A brass rod at 10 kV hangs down the middle of a porcelain bushing and ends in the transformer's oil. The cable on its lower end can pull it sideways. This part keeps it central near the porcelain's lower end, from which heights are measured.
- Rod: 12 mm, smooth here, kept within 1 mm of the bore's axis.
- Porcelain: 32 mm bore, fired. The part goes in with the rod, from below.
- An insulating sleeve round the rod, 18 mm outside, stands on the part at 10 mm.
- Oil must rise past it and air must leave: at least 75 mm², wherever the rod leans.
- It is soaked in mineral oil from -25 to 100 °C, under voltage.
- 1800 a year.

Pressboard suits a small spacer between a live rod and porcelain: it insulates when soaked with oil, and it is soft enough not to chip the bore. At 1800 a year it is die cut from 4 mm board in one stroke.

The disc is 31 mm across, which leaves 0.5 mm a side to slide into the fired bore. Its hole is 12.1 mm. Together they let the rod stray by about 0.55 mm, inside the 1 mm allowed. Glue on the rod keeps the ring at its height, where it also carries the sleeve.

The rim gap alone would pass only about 50 mm². Three round notches of 4.5 mm radius, centred on the edge, add 30 mm² each. Those 90 mm² stay open even when the ring lies against one side. The notches reach in to 11 mm from the axis, so the sleeve, at 9 mm, doesn't cover them.

The model, in FreeCAD:

```python
"""Centring ring; z = 0 is its lower face, 6 mm above the porcelain's lower end."""

import FreeCAD as App
import Part
from FreeCAD import Vector

EDGE = 0.5
HV_ROD_D = 12
HV_BORE = 32
CENTRING_T = 4


def flutes(count, centres, radius):
    """Circles evenly round the axis, for the oil notches."""
    circle = Part.Face(Part.Wire(Part.makeCircle(radius, Vector(centres, 0, 0))))
    return [circle.rotated(Vector(0, 0, 0), Vector(0, 0, 1), i * 360 / count) for i in range(count)]


# Holds the rod in the middle of the porcelain's tail; oil passes by the notches
r = HV_BORE / 2 - EDGE
part = Part.makeCylinder(r, CENTRING_T)
part = part.cut(Part.makeCylinder(HV_ROD_D / 2 + 0.05, CENTRING_T))
for flute in flutes(3, r, 4.5):
    part = part.cut(flute.extrude(Vector(0, 0, CENTRING_T)))

result = part.removeSplitter()
Part.show(result)
```
